Under a mobile robot's chassis, each sprung drive arm rocks on a stub axle, a 28 mm steel bar whose inner end is fixed to the battery tub; this part holds the bar near its outer end, hanging from the underside of the 4 mm mild steel chassis plate, 80 mm above the axle's axis. It takes up to 500 N downward and 360 N along the direction of travel. At full bump the end of a 56 mm motor comes within 28 mm of the axis on one side, up to 45 mm above it, and 100 parts are needed a year for dry indoor floors.

A flat plate does this, laser-cut from the same 4 mm S235 as the chassis and welded to it and to the bar. The hole is 28.4 mm, so the bar slides through before welding.

The plate is 56 mm wide at the top, where the lengthwise force bends it most: 360 N × 80 mm over 2,090 mm³ gives 14 MPa. It narrows to 48 mm at the foot. Where the motor comes closest it is 26.7 mm wide to each side, which leaves about 1.3 mm. Beside the hole about 21 mm of width remains, so the 500 N pull makes only 6 MPa.

The load would allow thinner sheet, but 4 mm welds well to a plate of equal thickness and needs no second stock. The lower corners are rounded to 12 mm and follow the bar.

The model, in OpenSCAD:

```openscad
// Hanger.

$fn = 96;

CHASSIS_Z = 156;
CHASSIS_T = 4;
SWING_AT = [180, 76];
SWING_BAR = 28;

high = CHASSIS_Z - SWING_AT[1];
foot = 24;      // half the width at the bottom, and its depth below the bar
head = 28;      // half the width at the top
corner_r = 12;

// The sides lean outwards, so the bottom corners are a little over 90 degrees.
corner = 90 + atan((head - foot) / (high + foot));
back = corner_r / tan(corner / 2);

module outline() {
    hull() {
        for (side = [-1, 1])
            translate([side * (foot - back), corner_r - foot])
                circle(r = corner_r);
        polygon([[0, 0], [head, high], [-head, high]]);
    }
}

linear_extrude(height = CHASSIS_T)
    difference() {
        outline();
        circle(d = SWING_BAR + 0.4);
    }
```
